This part sticks out of a chair's front leg and holds up one end of the footrest.

Datum: the front face of the leg's bearing sleeves.
- The two sleeves have a 10.1 mm bore, and their outer faces are 23.2 mm apart. They may be clamped together.
- The footrest lands on the part with the edge of a 3 mm steel plate, 12.1 to 15.1 mm out.
- A hook closes under it, 8.7 to 11.7 mm out. Between plate and hook there are 14.5 mm.
- Load: up to 730 N down, with a foot on the footrest's tip; 230 N up.
- Tools reach it from the front, and from behind the leg.
- It must not loosen under daily knocks.
- One per chair, 6,000 a year.

730 N at 13.6 mm from the sleeve is 9.9 Nm. On a 10 mm shank that is 101 MPa, so the sleeve's bore is large enough, provided the thread stays out of the bending.

The outer end is 14 mm in diameter, which fills the 14.5 mm between plate and hook with 0.5 mm to spare. It is 22 mm long, so the plate's edge lands fully on it, and its rim has a 1 mm chamfer. The step down to the 10 mm shank bears on the front sleeve. The shank is 22 mm long, shorter than the 23.2 mm over the sleeves, so a nut on the M8 tail clamps the sleeves and never bottoms on the shank. The 15 mm tail has room for a washer and a lock nut.

A 6 mm hexagon socket in the front end holds the pin while the nut is tightened. I cold-head it from 23MnB4 and harden it to 32 HRC, because steel edges land on it; then it is zinc plated.

The part in CadQuery (millimetres):

```python
"""Support pin. The shoulder lies at z = 0; the tail is threaded M8."""

import math

import cadquery as cq

AXLE_D = 10
SUPPORT_D = 14
SUPPORT_L = 22
SUPPORT_CHAMFER = 1
SUPPORT_SHANK, SUPPORT_TAIL, SUPPORT_SOCKET = 22, 15, (6, 5)  # an M8 tail; a socket for a 6 mm hexagon key

pin = (
    cq.Workplane("XY")
    .circle(SUPPORT_D / 2)
    .extrude(SUPPORT_L)
    .faces("<Z")
    .workplane()
    .circle(AXLE_D / 2)
    .extrude(SUPPORT_SHANK)
    .faces("<Z")
    .workplane()
    .circle(4)
    .extrude(SUPPORT_TAIL)
    .faces("<Z or >Z")
    .edges()
    .chamfer(SUPPORT_CHAMFER)
)
socket = (
    cq.Workplane("XY", origin=(0, 0, SUPPORT_L))
    .polygon(6, SUPPORT_SOCKET[0] / math.cos(math.pi / 6))
    .extrude(-SUPPORT_SOCKET[1])
)

result = pin.cut(socket)
```
